A fixed steel pin, on which two small gears turn, has to stand upright in the aluminium deck (6061-T6) of a servo. I need the piece between pin and deck.

Take the deck's upper face as zero. On one side of the pin the deck is only 3.0 mm thick, and the motor's face lies against its underside. The pin's foot is ground to 2.01 mm and must not shift or turn. Round the axis the deck has room for a piece up to 8 mm across. The lower gear runs on this piece: it needs a smooth thrust face 0.3 mm above the deck, at least 4.5 mm across, and turns at up to 4,670 rpm in grease.

At stall the gears push the pin sideways with at most 400 N, felt here at deck height. As they sit above the deck, they also bend the pin there, with up to 0.71 N m in the same direction. The load reverses with the direction of turning. Quantity: 5,000 a year.

Pressed straight into aluminium, the 2 mm pin would load the hole with 400 / (2 x 2.9) = 69 MPa on average, and more at the edge where it tilts. About half depth the moment is 710 + 400 x 1.45 = 1,290 N mm, which adds 6 x 1,290 / (2 x 2.9²) = 460 MPa there. The sum, 529 MPa, would crush the edge, as 6061-T6 yields in bearing at about 385 MPa. A sleeve 5.02 mm outside brings the average down to 400 / (5 x 2.9) = 28 MPa and the edge to 28 + 6 x 1,290 / (5 x 2.9²) = 212 MPa. Chamfers of 0.2 mm on sleeve and hole shorten the grip to 2.5 mm and raise this to about 280 MPa, which still holds. I turn it from 42CrMo4, which holds the pin's press fit under reversing load.

It reaches 2.9 mm into the deck and so stays 0.1 mm off the motor. The bore is reamed to 2.00 mm and grips the 2.01 mm foot. The outside is 0.02 mm over a 5 mm hole, with a 0.2 mm chamfer at the lower end to start it straight.

A flange 5.8 mm across and 0.3 mm thick stops the sleeve at the right depth. Its upper face is the gear's thrust face, so no separate washer is needed. A small countersink at the mouth of the bore leads the pin in.

The part in FreeCAD (millimetres):

```python
"""Pin seat."""

import FreeCAD as App
import Part
from FreeCAD import Vector

SMALL_LEAD_IN = 0.2
STUB_CHAMFER = 0.1
PIN_SEAT_BORE, PIN_SEAT_D, PIN_SEAT_L, PIN_SEAT_FLANGE_D = 2, 5, 2.9, 5.8
FLANGE_T = 0.3
PIN_SEAT_PRESS = 0.02
bore = PIN_SEAT_BORE
outside = PIN_SEAT_D + PIN_SEAT_PRESS
length = PIN_SEAT_L
flange_d = PIN_SEAT_FLANGE_D

profile = Part.makePolygon([
    Vector(bore / 2, 0, -length),
    Vector(outside / 2 - SMALL_LEAD_IN, 0, -length),
    Vector(outside / 2, 0, -length + SMALL_LEAD_IN),
    Vector(outside / 2, 0, 0),
    Vector(flange_d / 2, 0, 0),
    Vector(flange_d / 2, 0, FLANGE_T),
    Vector(bore / 2 + STUB_CHAMFER, 0, FLANGE_T),
    Vector(bore / 2, 0, FLANGE_T - STUB_CHAMFER),
    Vector(bore / 2, 0, -length),
])
bush = Part.Face(profile).revolve(Vector(0, 0, 0), Vector(0, 0, 1), 360)

result = bush
Part.show(result)
```
